Front wall of a bench instrument, 300 a year, no dies. Datum: centre of its front face, (x right, h up), mm.

In front: a panel 396.6x275, M4 screws at (0,±128), (±137,±128), (188.5,±85); an earthing leaf, M4 at (-189,-57), (-189,-33). A 190 barrel passes at (-79,0); its 209 flange sits behind on M3 studs 100 up, down, left, right. From behind, M4 screws hold door hinges at x -177.5 and -154.5, h -84 and 84.3, and a catch at (4,-83). M8 sensor: (-1,80).

Keypad, 90.4x225.4, glued on at (134,0) in an opening of the panel. Keys: (148,64), (160,64), (108,40), (123,40), (138,40), (160,40). Rocker cut-outs 22x28.5: (113,-63), (155,-63). Display film 40x27: (122.5,60.5). Board posts: x 97 and 171, h -7, 31, 79.

M4 studs behind: (37.5,-85), (37.5,55), (-114,120), (-34,120), earths (78,-60), (78,114).

Base screws: x 0, ±120, 11 behind. Cover screws: both sides, h 15, 9 behind; screen studs left, h ±100. Feet, 38 across: x ±175, 31 behind.

Each hinge: 52 N, 2.8 N m.

Nearly everything at the front hangs on this wall, so it is a shallow pan rather than a plate: 1.5 mm DC01, laser-cut, with four 18 mm flanges folded back. The flanges stiffen it against the hinge pull and give the cover and base their screw faces. They stop 4.5 short of each corner so the folds stay clear of each other.

The barrel gets a 191 hole, which leaves half a millimetre all round for paint and for the barrel's growth. Each key has its own 7 mm opening, so metal remains between them to back the keypad. The display film gets one opening, 41 x 28, half a millimetre clear all round.

The feet begin 31 - 19 = 12 behind the face, inside the 18 mm lower flange, so it has two notches 7 deep that bring its edge back to 11.

Screws from the front meet pressed-in nuts in 5.4 holes. Powder coat protects the steel but insulates, so the studs, nuts and board posts are pressed in first and their threads masked, with a bare spot 10 across round each of the two earth studs.

CAD program (build123d, mm):

```python
"""Front wall. Origin at the centre of its front face; x right, y up (the brief's h), z forward.

In COVER_WALL_SCREWS, BASE_SCREWS, FEET and SCREEN_WALL_STUDS, y is the depth behind the front panel's face, which lies 2 mm in front of the wall's.
"""

import math
from build123d import *

LEFT = (-1, 0, 0)
RIGHT = (1, 0, 0)
FRONT = (0, -1, 0)
BACK = (0, 1, 0)
WIDTH = 400
DEPTH = 300
VISOR_TOP = 26
COVER_T, SHEET, PLATE = 1.2, 1.5, 2  # cover, chassis, front panel
BEND_R = 1.5
FLANGE = 18
CORNER_NOTCH = 4.5  # a flange ends this far from the next one's outside
COVER_PLAY = 0.5
WALL_W, WALL_H = WIDTH - 2 * (COVER_T + COVER_PLAY), 275
REAR_RECESS = 18  # from the cover's rear edge to the rear panel
REAR_Y = DEPTH - VISOR_TOP - REAR_RECESS  # the rear panel's outside
MID_Y = (PLATE + REAR_Y) / 2
CLEAR = {2.5: 2.9, 3: 3.4, 4: 4.5}  # ISO 273 clearance holes
CLINCH_HOLE = 5.4
STANDOFF_HOLE = 4.2
BUSH_PLAY = 0.3
PANEL_SCREWS = [(x, h) for h in (-128, 128) for x in (-137, 0, 137)] + [(188.5, h) for h in (-85, 85)]  # the hinge brackets clamp the left edge
COVER_WALL_SCREWS = [(MID_Y + side * 118, 15) for side in (-1, 1)]
BASE_SCREWS = [(x, MID_Y + side * 116) for side in (-1, 1) for x in (-120, 0, 120)]
FEET = [(x, MID_Y + side * 96) for side in (-1, 1) for x in (-175, 175)]  # far enough out to bear a hand on the open door
FOOT_NOTCH_W, FOOT_NOTCH_H = 40, 7  # in the walls' lower flanges
CHAMBER_X = -79
COLLAR_OD = 190
COLLAR_HOLE = COLLAR_OD + 1  # room for the paint, and for the acetal to grow when warm
COLLAR_PCD = 200
DOOR_LEFT = -104
DOOR_H = 190
HEEL = 11.5
PIN_X = DOOR_LEFT + HEEL
BRACKET_H = 22
BRACKET_SCREW_XS = (-6, 17)
HINGE_PLAY = 0.3
BRACKET_HS = [(BRACKET_H - DOOR_H) / 2, (DOOR_H - BRACKET_H) / 2 + HINGE_PLAY]
CATCH = (83, -83)
SENSOR = (78, 80)
CONTACT_H = -45
CONTACT_HOLES = [(-6, -12), (-6, 12)]
KEYPAD_X = 134
TIME_KEY_W = 10
LEVEL_KEY_W = 12
TIME_ROW, LEVEL_ROW, RIGHT_KEYS_X = 64, 40, 160
KEYS = [(x, TIME_ROW, TIME_KEY_W) for x in (148, RIGHT_KEYS_X)] + [(x, LEVEL_ROW, LEVEL_KEY_W) for x in (108, 123, 138, RIGHT_KEYS_X)]  # x, h, width
KEY_PLACES = [key[:2] for key in KEYS]
LENS_AT = (122.5, 60.5)
LENS_SIZE = (40, 27)
LENS_CORNER = 1
LENS_GAP = 0.5
ROCKERS = [(KEYPAD_X + side * 21, -63) for side in (-1, 1)]
ROCKER_CUT_L = 28.5
ROCKER_CUT_W = 22
KEY_OPENING = 7
CONTROL_AT = (KEYPAD_X, LEVEL_ROW - 4)
CONTROL_POSTS = [(KEYPAD_X + side * 37, CONTROL_AT[1] + h) for h in (-43, -5, 43) for side in (-1, 1)]
SHIELD_X, SHIELD_TOP = 47, 131  # a screening sheet behind the wall: x of its left face, h of its top
SHIELD_OUT = SHIELD_X + SHEET
SHIELD_STUD_X = SHIELD_OUT - 11
SHIELD_WALL_STUDS = [(SHIELD_STUD_X, h) for h in (-85, 55)]
BOND_AT = (78, -60)
COVER_BOND_AT = (78, 114)
SENSOR_THREAD = 8
SCREEN_X = SHEET - WALL_W / 2
SCREEN_WALL_STUDS = [(y, h) for y, _ in COVER_WALL_SCREWS for h in (-100, 100)]
LEDGE_X = (SCREEN_X + SHIELD_OUT) / 2
LEDGE_PITCH = 80
LID_SCREW_IN = 11
LEDGE_XS = [LEDGE_X + side * LEDGE_PITCH / 2 for side in (-1, 1)]
LEDGE_STUDS = [(x, SHIELD_TOP - LID_SCREW_IN) for x in LEDGE_XS]


def facing(way, at=(0, 0, 0), spin=0):
    """A place whose z points that way; its y points to +z if the way lies in the XY plane."""
    across = {BACK: LEFT, RIGHT: BACK, LEFT: FRONT}.get(way, RIGHT)
    return Plane(at, across, way).location * Rot(0, 0, spin)


def circle_of(count, pcd, start=90, centre=(0, 0)):
    turns = [math.radians(start + 360 * k / count) for k in range(count)]
    return [(centre[0] + pcd / 2 * math.cos(a), centre[1] + pcd / 2 * math.sin(a)) for a in turns]


def channel(width, legs, thickness, plane):
    """The section of a sheet with two folded edges; the web's outside lies on 0."""
    with BuildSketch(plane) as section:
        with Locations((0, legs)):
            RectangleRounded(width, 2 * abs(legs), BEND_R + thickness)
            RectangleRounded(width - 2 * thickness, 2 * (abs(legs) - thickness), BEND_R, mode=Mode.SUBTRACT)
        with Locations((0, legs / 2)):
            Rectangle(width, abs(legs), mode=Mode.INTERSECT)
    return section.sketch


def pierce(places, d):
    """Holes through the sheet that lies at each place."""
    with Locations(*places):
        Cylinder(d / 2, 2 * PLATE, mode=Mode.SUBTRACT)


COLLAR_STUDS = circle_of(4, COLLAR_PCD, centre=(CHAMBER_X, 0))
HINGE_X = CHAMBER_X + PIN_X
BRACKET_SCREWS = [(HINGE_X + x, h) for h in BRACKET_HS for x in BRACKET_SCREW_XS]
CATCH_AT, SENSOR_AT, CONTACT_AT = ((CHAMBER_X + x, h) for x, h in (CATCH, SENSOR, (DOOR_LEFT, CONTACT_H)))
CONTACT_SCREWS = [(CONTACT_AT[0] + x, CONTACT_H + h) for x, h in CONTACT_HOLES]


def wall_pan(way):
    """A wall with four flanges, toward +z or -z, that take the base and the cover."""
    cover_y, cover_h = COVER_WALL_SCREWS[0]
    with BuildPart() as pan:
        extrude(channel(WALL_W, way * FLANGE, SHEET, Plane.XZ), WALL_H / 2 - CORNER_NOTCH, both=True)
        extrude(channel(WALL_H, way * FLANGE, SHEET, Plane.YZ), WALL_W / 2 - CORNER_NOTCH, both=True)
        pierce([facing(RIGHT, (side * WALL_W / 2, cover_h, way * (cover_y - PLATE))) for side in (-1, 1)], CLINCH_HOLE)
        pierce([facing(RIGHT, (-WALL_W / 2, h, way * (y - PLATE))) for y, h in SCREEN_WALL_STUDS if y < MID_Y], 4)
        pierce([facing(FRONT, (x, -WALL_H / 2, way * (y - PLATE))) for x, y in BASE_SCREWS if y < MID_Y], CLEAR[4])
        with Locations(*[(x, -WALL_H / 2, way * FLANGE) for x, y in FEET if y < MID_Y]):
            Box(FOOT_NOTCH_W, 2 * PLATE, 2 * FOOT_NOTCH_H, mode=Mode.SUBTRACT)
    return pan.part


with BuildPart() as wall:
    add(wall_pan(-1))
    with BuildSketch():
        with Locations(*ROCKERS):
            Rectangle(ROCKER_CUT_W, ROCKER_CUT_L)
        with Locations(LENS_AT):  # one opening for the display and the lamps
            RectangleRounded(*[side + 2 * LENS_GAP for side in LENS_SIZE], LENS_CORNER + LENS_GAP)
    extrude(amount=-SHEET, mode=Mode.SUBTRACT)
    pierce([(CHAMBER_X, 0)], COLLAR_HOLE)
    pierce(KEY_PLACES, KEY_OPENING)
    pierce(PANEL_SCREWS + CONTACT_SCREWS, CLINCH_HOLE)
    pierce(CONTROL_POSTS, STANDOFF_HOLE)
    pierce(BRACKET_SCREWS + [CATCH_AT], CLEAR[4])
    pierce([SENSOR_AT], SENSOR_THREAD + BUSH_PLAY)
    pierce(COLLAR_STUDS, 3)
    pierce(SHIELD_WALL_STUDS + LEDGE_STUDS + [BOND_AT, COVER_BOND_AT], 4)

result = wall.part
```
